The doorway of a steel charging post needs an upright member behind its left edge. It has three jobs: lead rain from the door gap down to a sill, give the door's foam seal something to press on, and stiffen the cut edge of the 1.5 mm front wall.

Take the doorway's lower left corner, in the front face, as datum. The edge rises 737 mm and leans outward by 2.06°. Head and sill are channels that end 16.2 mm behind the front face, with lips 20 and 46 mm inside the doorway.

The door's folded edge reaches 12.5 mm deep, 3 to 4.5 mm in from the doorway's edge. Its inner face, 1.5 mm deep, carries foam 8 mm thick that wants 35% squeeze. A chassis 170 mm wide must pass the frame, where the doorway is 217.2 mm wide. Two door switches hang on the member's back.

A 500 N shove at the post's top sends up to 1.2 kN along this edge. Outdoors, IP54, 2,000 a year.

A folded channel does all three jobs with one sheet: its wall meets the front skin, its web forms the gutter's back, and its lip presses into the foam. It is 1.5 mm DC01, laser cut, folded twice, welded in and coated with the body.

The lip stands 20 mm in from the doorway's edge. With the same on the other side, the frame's window is 177.2 mm at its narrowest, so the chassis passes with 3.6 mm at each side. The lip ends 5.2 mm from the door's inner face, which squeezes the 8 mm foam by 35%. The web lies 14.7 mm deep, 2.2 mm behind the door's folded edge.

Its section is about 61 mm², so even without help from the skin the shove gives 1,200 / 61 = 20 MPa.

The two ends have different mitres, because the sill is wider than the head. Both are cut in the flat blank, square to the sheet, and follow the corner round each bend, so the welder gets a close joint. The web's flat back takes the switches.

CAD program (CadQuery, mm):

```python
"""Door frame left jamb.

The origin is the doorway's upper left corner, 16.2 mm behind the front face:
x runs down the doorway's edge, y into the doorway and z to the front.
"""

from math import atan, cos, degrees, radians, tan
import cadquery as cq

HEIGHT = 1275
FOOT_W, FOOT_D = 240, 200
TOP_W, TOP_D = 332, 270
SHEET = 1.5  # skin, door and brackets; every bend's inner radius is one thickness
FLARE = degrees(atan((TOP_W - FOOT_W) / 2 / HEIGHT))
LEAN = degrees(atan((TOP_D - FOOT_D) / HEIGHT))
TAPER = degrees(atan(tan(radians(FLARE)) * cos(radians(LEAN))))  # of the front face's edges, in that face
SILL, DOORWAY_H = 262.5, 737
STILE = 22.5  # from the body's edge to the doorway
FRAME_DEPTH = 16.2  # from the front face to the frame's back
FRAME_LAND, SILL_LAND = 20, 46  # from the doorway's edge to the frame's window
WALL_MITRE, LIP_MITRE = {-90: 0, -45: 0.45, 0: SHEET}, {0: -2 * SHEET, 35: -1.15, 70: 0, 90: 0}  # degrees round the bend: inset of the corner where the sheet ends
FRAME_SIDES = ("sill", "right jamb", "head", "left jamb")
DOOR_GASKET_ROOM = 5.2


def front_half(up):
    """Half the front face's width, so far up that face."""
    return FOOT_W / 2 + up * tan(radians(TAPER))


def doorway_corners(inset, raised=0):
    low, high = ((front_half(SILL + y) - STILE - inset / cos(radians(TAPER)), y) for y in (inset + raised, DOORWAY_H - inset))
    return [(-low[0], low[1]), low, high, (-high[0], high[1])]


def window_corners(inset):
    return doorway_corners(FRAME_LAND + inset, SILL_LAND - FRAME_LAND)


side = "left jamb"
land = FRAME_LAND

k = FRAME_SIDES.index(side)
start, end = (cq.Vector(*doorway_corners(0)[n % 4]) for n in (k, k + 1))
along = (end - start).normalized()
wall = FRAME_DEPTH - SHEET
lip = wall - DOOR_GASKET_ROOM
bend = 2 * SHEET  # outer radius


def across(centre, angle, corners, lift=0):
    """The cut through the sheet so many degrees round the bend about that y, from mitre to mitre."""
    x0, x1 = ((cq.Vector(*corners[n % 4]) - start).dot(along) for n in (k, k + 1))
    y0, y1 = SHEET / 2, 3 * SHEET
    oblong = cq.Wire.makePolygon([cq.Vector(x0, y0), cq.Vector(x1, y0), cq.Vector(x1, y1), cq.Vector(x0, y1)], close=True)
    return oblong.moved(cq.Location((0, centre, 2 * SHEET + lift), (1, 0, 0), angle - 90))


wall_bend = [(SHEET, angle, doorway_corners(inset)) for angle, inset in WALL_MITRE.items()]
lip_bend = [(land - 2 * SHEET, angle, window_corners(inset)) for angle, inset in LIP_MITRE.items()]
cuts = [across(*wall_bend[0], wall), *[across(*cut) for cut in wall_bend + lip_bend], across(*lip_bend[-1], wall)]
mitred = cq.Workplane(obj=cq.Solid.makeLoft(cuts, True))

result = (
    cq.Workplane("YZ")
    .moveTo(-SHEET, wall)
    .lineTo(-SHEET, bend)
    .tangentArcPoint((bend - SHEET, 0), relative=False)
    .lineTo(land - bend, 0)
    .tangentArcPoint((land, bend), relative=False)
    .lineTo(land, lip)
    .lineTo(land - SHEET, lip)
    .lineTo(land - SHEET, bend)
    .tangentArcPoint((land - bend, SHEET), relative=False)
    .lineTo(bend - SHEET, SHEET)
    .tangentArcPoint((0, bend), relative=False)
    .lineTo(0, wall)
    .close()
    .extrude(HEIGHT, both=True)
    .intersect(mitred)
)
```
